- Covers the clamping collar of a robot's welding torch, which carries the welding voltage, so that nobody and no workpiece can touch it.
- Datum: the collar's rear face, z toward the torch's tip.
- Collar: 35 mm across, z = 0 to 27, its rear edge rounded 1 mm. Behind it is a 22 mm stem, and from z = −9 back the torch's housing, 40 mm across. Both are live too.
- In front a bent tube leaves the collar, in a sleeve 20 mm across. The cap is threaded on over that tube.
- An insulating hood surrounds the rear; its 46.4 mm bore ends at z = 1, where the hood is 51 mm outside. No gap to live metal may show between hood and cap.
- In a collision, collar and cap tilt 7° about a point at z = −23; the hood stays.
- Hot, with spatter. Must come off by hand to reach the clamp's screw.
- 400 a year.

It has to insulate, stand the torch's heat, stretch over a collar and come off by hand. Silicone does all four, and a simple press mould is enough for 400 a year.

The wall is 2 mm. A bead 0.8 mm deep snaps behind the collar's rear face. To pass the collar it stretches from 33.4 to 35 mm, about 5%, which a hand can manage and which also lets the cap strip off the mould's core. The front narrows to a 19.4 mm bore, 6 mm long, that grips the 20 mm sleeve.

The skirt runs 2.5 mm behind the collar, so it reaches 3.5 mm into the hood. That isn't enough: a ring 3.7 mm wide stays open round it, through which the live housing would show and a wire could touch it. So a bell stands out from the cap's side and reaches back over the outside of the hood, to z = −2.5. At its rim it is 61 mm across and 58 mm inside, and its wall is 1.2 to 1.5 mm thick. A flat brim 54 mm across would hide the ring only while the torch is straight: at 7° it would stand 6 mm off the hood on the far side, and the housing would show again.

The bell's inside lies 35.5 mm or more from the point about which the torch tilts, and the hood's edge √(25.5² + 24²) = 35.0 mm, so they stay half a millimetre apart whichever way it tilts. At 7° the rim on the far side comes to 20.5 × cos 7° + 29 × sin 7° = 23.9 mm ahead of that point. The hood ends at 24 mm, so the rim is still level with its end and the housing stays hidden. As the torch mostly points down, dust gathers in the bell; it is wiped out when the cap is off.

The mould has three parts: two that meet at the bell's rim, and a loose core on which the cap comes out, as the bead can't stretch while the mould surrounds the skirt. When the torch tilts, the skirt moves sideways by 24 × sin 7° = 2.9 mm at the hood's mouth. At 39 mm outside, and leaning, it still has about half a millimetre left there.

The model, in CadQuery:

```python
"""Nose cap. z runs toward the torch's tip; the collar's rear face, the brief's datum, lies at z = 71."""

import cadquery as cq

SENSOR_END = 98
SENSOR_NOSE = 35
SENSOR_NOSE_Z = 71
NOSE_CAP_WALL, NOSE_CAP_SKIRT, NOSE_CAP_CONE, NOSE_CAP_GRIP, NOSE_CAP_LIP = 2, 2.5, 6, 0.3, 0.8  # a silicone boot is pulled over the live collar and its screw; it reaches into the hood, and grips the neck's sleeve
NECK_D = 18
NECK_SLEEVE_T = 1
NOSE_CAP_R, NOSE_CAP_BORE, NOSE_CAP_Z = SENSOR_NOSE / 2, NECK_D / 2 + NECK_SLEEVE_T - NOSE_CAP_GRIP, (SENSOR_NOSE_Z - NOSE_CAP_SKIRT, SENSOR_END + NOSE_CAP_CONE)
NOSE_CAP_BELL = [(NOSE_CAP_R + NOSE_CAP_WALL, 78.5), (22, 78.5), (29, NOSE_CAP_Z[0]), (30.5, NOSE_CAP_Z[0]), (NOSE_CAP_R + NOSE_CAP_WALL, 85)]  # it reaches back over the hood; its inside keeps 35.5 from the point at z = 48 about which the torch tilts, and so clears the hood's edge
NOSE_CAP_OUTSIDE = [(NOSE_CAP_R + NOSE_CAP_WALL, NOSE_CAP_Z[0]), *NOSE_CAP_BELL, (NOSE_CAP_R + NOSE_CAP_WALL, SENSOR_END + 1), (NOSE_CAP_BORE + NOSE_CAP_WALL, NOSE_CAP_Z[1])]
NOSE_CAP_BEAD = [(NOSE_CAP_R, SENSOR_NOSE_Z + NOSE_CAP_LIP), (NOSE_CAP_R - NOSE_CAP_LIP, SENSOR_NOSE_Z), (NOSE_CAP_R - NOSE_CAP_LIP, SENSOR_NOSE_Z - 1), (NOSE_CAP_R, NOSE_CAP_Z[0])]
NOSE_CAP_INSIDE = [(NOSE_CAP_BORE, NOSE_CAP_Z[1]), (NOSE_CAP_BORE, SENSOR_END), (NOSE_CAP_R, SENSOR_END), *NOSE_CAP_BEAD]

cap = (
    cq.Workplane("XZ")
    .polyline(NOSE_CAP_OUTSIDE + NOSE_CAP_INSIDE)
    .close()
    .revolve(360, (0, 0, 0), (0, 1, 0))
)

result = cap
```
